The free end of a 16 mm ball screw whips if nothing holds it. It turns inside a hollow rod that slides along it, and we want a small bearing piece on the tip.

From the screw's end shoulder, the tip is 10 mm in diameter and 12 mm long. A groove for a shaft circlip starts 9.1 mm from the shoulder. The rod's steel bore is 25.4 mm and not ground.

The screw runs at up to 4,000 rpm while the rod moves at up to 333 mm/s over 200 mm. There is some grease but no regular supply. Side load is small: only the screw's own weight and imbalance. Quantity: 900 a year.

The piece slides and turns at once, against an unground steel bore with little grease. Acetal runs well like that and spares the steel, so I turn a plain ring from acetal bar.

The outside is 25.1 mm, which leaves 0.15 mm a side in the rod. That catches the screw before it can swing far, yet leaves room for the rough bore. The hole is 10.1 mm on the 10 mm tip, so the ring can turn on the tip as well as in the rod.

It is 9 mm long, just under the 9.1 mm between shoulder and groove, so the circlip keeps it without squeezing it.

Chamfers of 1 mm on both outer edges help it into the rod. Both ends are the same, so it can't go on the wrong way.

The part in CadQuery (millimetres):

```python
"""Tip guide."""

import cadquery as cq

SLIP = 0.05  # play of the ring on the screw's tip, a side
TIP_GUIDE_D = 25.1
TIP_GUIDE_L = 9
TIP_D = 10

result = (
    cq.Workplane("XY")
    .circle(TIP_GUIDE_D / 2)
    .circle(TIP_D / 2 + SLIP)
    .extrude(TIP_GUIDE_L)
    .edges(cq.selectors.RadiusNthSelector(-1))
    .chamfer(1)
    .edges(cq.selectors.RadiusNthSelector(0))
    .chamfer(0.3)
)
```
